One piston has to drive two gripper jaws in opposite directions, and this part joins them, passing on up to 153 N over a 4.2 mm vertical stroke with jaw travel equal to its own. Measured at mid-stroke from the point where the jaws' slots cross, the jaws face each other with recess floors at y ±1.6 and 45-degree slots, 2.5 wide and slanting opposite ways, that run on to y ±3.4; the slot at -y rises toward +x, and each is closed 5.8 down its slant from that point and open at the top. Each recess is 11.5 wide, has its foot 5 below that point, and moves 2.1 each way. The jaws end at z 5, and from z 3 up a notch in each, to y ±2.7, makes room for a 5 mm round rod over the whole stroke. Above, the part passes a bush of 5 mm bore from z 7.4 to 11.4 and a 5 mm rod seal, and holds an oval piston, which must not turn on it, by an M2.5 screw with the piston's underside at z 16.5; the air may be damp, one jaw may meet the work first, and 6,000 are needed a year.

Sliding in a seal, in damp air and in steel slots calls for a hard stainless part. I choose 420 at 52 HRC, metal injection moulded because of the crossed ribs, with rod, pads and ribs ground.

The blade is 6.8 x 5.4 mm. Each rib is 2.4 mm wide, 0.1 less than its slot, and stops 0.2 short of the slot's floor. With both jaws gripping, each loads its rib with up to 108 N, friction left out, which is 26 MPa over 3.6 x 1.15 mm; a jaw that meets the work first doubles that.

The two jaw forces twist the blade, so pads along its edges, 3.1 mm over both faces, bear on the recess floors. Between them the blade is 2.7 mm thick.

The rod is 4.96 mm. If one jaw meets the work first, up to 153 N acts 9.5 mm below the bush: 121 MPa. The neck's flats end at z 5.3, so only round rod enters the bush. On top, a spigot with four flats, 4.2 x 3.9 mm, keeps the piston from turning.

The part in build123d (millimetres):

```python
"""Wedge hook."""

import math
from build123d import *

HOUSING_H = 17.5
EDGE = 0.3                      # broken edges
STROKE = 4                      # of each jaw
OVERTRAVEL = 0.2                # takes up the play of the wedge's ribs and pads
PISTON_STROKE = STROKE + OVERTRAVEL     # over the 45 degree wedge
PITCH = {2: 0.4, 2.5: 0.45, 3: 0.5, 4: 0.7}
BORE_DEPTH = 12.1
ROD_D = 5
TRACK_Z = 6                     # from the housing's underside up to the ribs' crossing, at mid-stroke
HOOK_ROOM_Y = 1.6
RAMP_W = 2.5
RAMP_Y = 3.4
WEDGE_ANGLE = 45
RUNNING_PLAY = 0.04
HOOK_W = 6.8
HOOK_H = 5.4
HOOK_R = 1.5
HOOK_T = 2.7
PAD_W = 0.8                     # the jaws' forces twist the wedge: ground pads along its edges bear on the floors of their recesses
PAD_PLAY = 0.05
PAD_Y = HOOK_ROOM_Y - PAD_PLAY
RAMP_PLAY = 0.1                 # between each ground rib and its moulded slot
RIB_W = RAMP_W - RAMP_PLAY
RIB_Y = RAMP_Y - 0.2            # clear of the slot's floor
RIB_L = 5.2
RIB_R = 0.8
NECK_TOP = 5.3                  # the flats never enter the bush
SPIGOT_L = 4.2                  # four flats that centre and clock the piston
SPIGOT_W = 3.9
SPIGOT_R = 1.1
SPIGOT_H = 1.1
ROD_LEAD = 0.4
PISTON_THREAD = 2.5
ROD_THREAD_DEPTH = 5.4
PISTON_H = 5
SOCKET_DEPTH = 0.9
CLOSURE_H = BORE_DEPTH - PISTON_STROKE - PISTON_H
SMALL_EDGE = 0.15
ROD_TOP = HOUSING_H + CLOSURE_H + PISTON_STROKE / 2 + SOCKET_DEPTH - TRACK_Z
ON_FLOOR = (Align.CENTER, Align.CENTER, Align.MIN)
HANGING = (Align.CENTER, Align.CENTER, Align.MAX)


def tap_drill(thread):
    return round(thread - PITCH[thread], 2)


def drill_depth(thread, depth):
    """A blind thread's core hole runs on by two pitches."""
    return round(depth + 2 * PITCH[thread], 1)


def hole(*steps, lead=0.0, point=False):
    """The room of a stepped hole that goes down from z = 0; each step is (diameter, depth)."""
    outline, top = [(0, 0), (steps[0][0] / 2 + lead, 0)], lead
    for d, depth in steps:
        outline += [(d / 2, -top), (d / 2, -depth)] if top else [(d / 2, -depth)]
        top = depth
    outline.append((0, -top - point * steps[-1][0] / 2 * math.tan(math.radians(20))))
    with BuildPart(mode=Mode.PRIVATE) as room:
        with BuildSketch(Plane.XZ):
            Polygon(*outline, align=None)
        revolve(axis=Axis.Z)
    return room.part


def tapped(thread, depth, *before, lead=SMALL_EDGE):
    return hole(*before, (thread, depth), (tap_drill(thread), drill_depth(thread, depth)), lead=lead, point=True)


def wedge_blank(stock=0.0):
    rod_d = ROD_D - RUNNING_PLAY + 2 * stock
    with BuildPart() as blank:
        with BuildSketch(Plane.XZ):
            RectangleRounded(HOOK_W, HOOK_H, HOOK_R)
        extrude(amount=PAD_Y + stock, both=True)
        chamfer(blank.edges().filter_by(Plane.XZ), SMALL_EDGE + stock)
        Cylinder(rod_d / 2, ROD_TOP - SPIGOT_H, align=ON_FLOOR)
        chamfer(blank.edges().sort_by(Axis.Z)[-1], ROD_LEAD + stock)
        # the neck, and the hook between its pads, are thinner
        with Locations((0, HOOK_T, NECK_TOP), (0, -HOOK_T, NECK_TOP)):
            Box(HOOK_W - 2 * PAD_W, HOOK_T, NECK_TOP + HOOK_H, align=HANGING, mode=Mode.SUBTRACT)
        with BuildSketch(Plane.XY.offset(ROD_TOP + stock)):
            RectangleRounded(SPIGOT_L + 2 * stock, SPIGOT_W + 2 * stock, SPIGOT_R + stock)
        extrude(amount=-SPIGOT_H - ROD_LEAD - stock)
        # a slanted rib on each face, one for each jaw
        for face in (Plane.XZ, Plane.XZ.rotated((0, 0, 180))):
            with BuildSketch(face):
                RectangleRounded(RIB_L, RIB_W + 2 * stock, RIB_R, rotation=WEDGE_ANGLE)
            extrude(amount=RIB_Y)
        crowns = blank.edges().group_by(Axis.Y)
        chamfer(crowns[0] + crowns[-1], EDGE + stock)
    return blank.part


with BuildPart() as wedge:
    add(wedge_blank())
    chamfer(wedge.edges().group_by(Axis.Z)[-1], SMALL_EDGE)
    with Locations((0, 0, ROD_TOP)):
        add(tapped(PISTON_THREAD, ROD_THREAD_DEPTH), mode=Mode.SUBTRACT)

result = wedge.part
```
